Inside the tong of a forging manipulator a steel slider spreads the toggle links that close the jaws. Two shoes, one on each side, keep it straight.

Distances are from the slider's side face, outward.
- The slider has a blind hole of 40 mm diameter, 30 mm deep, for the shoe.
- Two steel bars with 70.6 mm between them stand from 80 to 100 mm out; the shoe runs between them.
- The tong's wall is at 100 mm.
- Stroke 332 mm, at about 65 mm/s, a few hundred times a shift.
- Side load: about 12 kN against one bar, when the billet's weight loads the jaws unequally.
- Too hot for grease; scale gets in.
- The shoe wears before the bars do.
- 12 a year.

It must run dry on steel and be the part that wears, so it is phosphor bronze, turned from bar in one piece. Being round, it needs no set direction in its hole.

The body is 70 mm across, with 0.3 mm of play a side between the bars. It is 99 mm long, so it engages 17 mm of the bars' height below its end chamfer and keeps 1 mm off the wall. A 27 mm peg, 70.08 mm across, is pressed into the slider. It has no shoulder to stop it, so it is pressed in until 99 mm stand out, which leaves 3 mm of room under it.

The load at its root sets the peg's width. 12 kN acting 90 mm out gives 1.08 kNm, or 172 MPa on a 40 mm peg if its shoulder takes none of it. That is too much for bronze: cast phosphor bronze yields at about 170 MPa, and bears far less when the load changes sides, as it does each time the tong turns over. Such a peg can break, and its root is hidden in the slider, where no check would find the crack. As wide as the body, the peg sees 32 MPa, under a fifth of the yield point.

The slider's designer is therefore asked to open its hole to 70 mm, flat-ended and still 30 mm deep. That leaves 15 mm of steel over the hole of the bolt that crosses the slider's middle, which a drill's point would break into, and 30 mm beside the bushes of the links.

Only the press keeps the shoe in, because the tong's wall has a hole 142 mm across where the shoe stands with the jaws nearly shut, and a loose shoe would slide out through it. The fit's 0.08 mm gives about 70 MPa, so at a friction of 0.12 it takes 50 kN to pull the shoe out. Against tipping, friction holds 1.1 of the 1.2 kNm that the load puts on the middle of the hole, and the hole's sides take the rest. Heat tightens the fit, as bronze grows more than steel.

CAD program (FreeCAD, mm):

```python
"""Slider shoe."""

import FreeCAD as App
import Part
from FreeCAD import Vector

PLAY = 1  # between the shoe's end and the tong's wall
TIGHT = 0.08
HEAD_IN = 170
LEVER_T = 140
SHOE_D = 70
SHOE_IN = 35


def turned(*corners):
    """Revolves corners (diameter, z) about Z."""
    points = [Vector(d / 2, 0, z) for d, z in corners]
    face = Part.Face(Part.makePolygon(points + points[:1]))
    return face.revolve(Vector(0, 0, 0), Vector(0, 0, 1), 360)


def make_slider_shoe():
    """A bronze peg that runs between the guide bars; the slider's face is at z = 0."""
    top, peg = HEAD_IN - LEVER_T / 2 - PLAY, SHOE_D + TIGHT  # pressed in at full width: a thinner root would break
    return turned((0, 8 - SHOE_IN), (peg - 2, 8 - SHOE_IN), (peg, 9 - SHOE_IN), (peg, 0), (SHOE_D, 0), (SHOE_D, top - 2), (SHOE_D - 4, top), (0, top))


result = make_slider_shoe()
Part.show(result)
```
